This is the rear half of the joint between an exoskeleton's crossbar and its upright spine. Datum: the crossbar's axis at mid-width; y up, z to the rear.

- Crossbar: round, 30 mm, along x.
- Spine: 25 mm square tube, centred on z = 0, its lower end at y = 17.
- Front half: mirror-placed, tapped M6 at x = ±19.5, y = ±23.5.
- Two 6 × 40 pins, centred on z = 0, cross the joint at y = 0 and 40.
- Behind, an equipment box hangs against the plane z = 24 by two M5 screws at x = ±19.5, y = 51. Nothing may stand behind that plane.

Two hip drives at their peak try to turn the spine about the bar with 112 N m. The joint must come apart for service. Make ten a year.

Bar and spine must be gripped by one pair of halves, so I mill a 6061 block, 54 wide and 90 high, from y = -32 to 58. A half-round seat takes the bar, and a channel 25.1 wide takes the spine. Round reliefs at the channel's lower corners let the square tube seat fully.

The joint face stops 0.25 mm short of the bar's axis. With the same on the other half, a 0.5 mm gap remains, so the screws squeeze the tubes and not the halves.

The screw holes are 6.6 mm, with 11 mm counterbores 6.5 deep, which sink the M6 heads below the box's plane. The pin holes are blind, 20.3 mm deep, so the 40 mm pins are trapped and 3.7 mm of metal covers them. The pins back up friction against the 112 N m. The M5 threads for the box are 8.5 mm deep, near the top edge.

CAD program (build123d, mm):

```python
"""Rear clamp."""

import math
from build123d import *

BAR_Z = 967
PITCH = {2.5: 0.45, 3: 0.5, 4: 0.7, 5: 0.8, 6: 1, 8: 1.25}
TAP_DRILL = {2.5: 2.05, 3: 2.5, 4: 3.3, 5: 4.2, 6: 5, 8: 6.8}
CLEAR = {2.5: 2.9, 3: 3.4, 4: 4.5, 5: 5.5, 6: 6.6, 8: 9}
DRILL_POINT = 140
BOX_THREAD = (5, 8.5)
ADJUST_D = 6.1
BAR_D = 30
SPINE_W = 25
SPINE_Z = (BAR_Z + 17, 1348)
CLAMP_W, CLAMP_Z, CLAMP_T, CLAMP_GAP, CLAMP_SCREWS, CLAMP_SINK = 54, (-32, 58), 24, 0.5, (19.5, 23.5), (11, 6.5)
CLAMP_PIN_DEEP = 20.3
CLAMP_PIN_Z = (0, 40)
BOX_SCREW_Z = 51
DOWN = (Align.CENTER, Align.CENTER, Align.MAX)
SIDES = (1, -1)


def facing(way, *points):
    """Places on a face whose outward normal is way."""
    return Locations(*[Plane(p, z_dir=way).location for p in points])


def bore(d, depth, lead=0):
    Cylinder(d / 2, depth, align=DOWN, mode=Mode.SUBTRACT)
    if lead:
        Cone(d / 2, d / 2 + lead, lead, align=DOWN, mode=Mode.SUBTRACT)


def drilled(d, depth):
    bore(d, depth)
    with Locations((0, 0, -depth)):
        Cone(0, d / 2, d / 2 / math.tan(math.radians(DRILL_POINT / 2)), align=DOWN, mode=Mode.SUBTRACT)


def tap_drill_depth(m, depth):
    return round(depth + 2.2 * PITCH[m], 1)


def tapped(m, depth):
    drilled(TAP_DRILL[m], tap_drill_depth(m, depth))
    bore(m, depth)


CLAMP_HOLES = [(a * CLAMP_SCREWS[0], b * CLAMP_SCREWS[1]) for a in SIDES for b in SIDES]
SPINE_FLOOR = SPINE_Z[0] - BAR_Z


def clamp_half():
    """y runs up the spine, z from the crossbar's axis to the outer face."""
    low, high = CLAMP_Z
    with BuildPart() as half:
        with BuildSketch(Plane.XY.offset(CLAMP_GAP / 2)):
            with Locations((0, (low + high) / 2)):
                RectangleRounded(CLAMP_W, high - low, 4)
        extrude(amount=CLAMP_T - CLAMP_GAP / 2)
        Cylinder(BAR_D / 2, CLAMP_W, rotation=(0, 90, 0), mode=Mode.SUBTRACT)
        with BuildSketch():
            with Locations((0, SPINE_FLOOR)):
                Rectangle(SPINE_W + 0.1, high, align=(Align.CENTER, Align.MIN))
            with Locations(*[(side * (SPINE_W / 2 - 1.95), SPINE_FLOOR + 1.5) for side in SIDES]):
                Circle(2.5)  # corner reliefs
        extrude(amount=SPINE_W / 2, mode=Mode.SUBTRACT)
        with facing((0, 0, -1), *[(0, y, 0) for y in CLAMP_PIN_Z]):
            bore(ADJUST_D, CLAMP_PIN_DEEP)
    return half.part


with BuildPart() as clamp:
    add(clamp_half())
    with Locations(*[(x, y, CLAMP_T) for x, y in CLAMP_HOLES]):
        bore(CLEAR[6], CLAMP_T)
        bore(*CLAMP_SINK)
    with Locations(*[(side * CLAMP_SCREWS[0], BOX_SCREW_Z, CLAMP_T) for side in SIDES]):
        tapped(*BOX_THREAD)

result = clamp.part
```
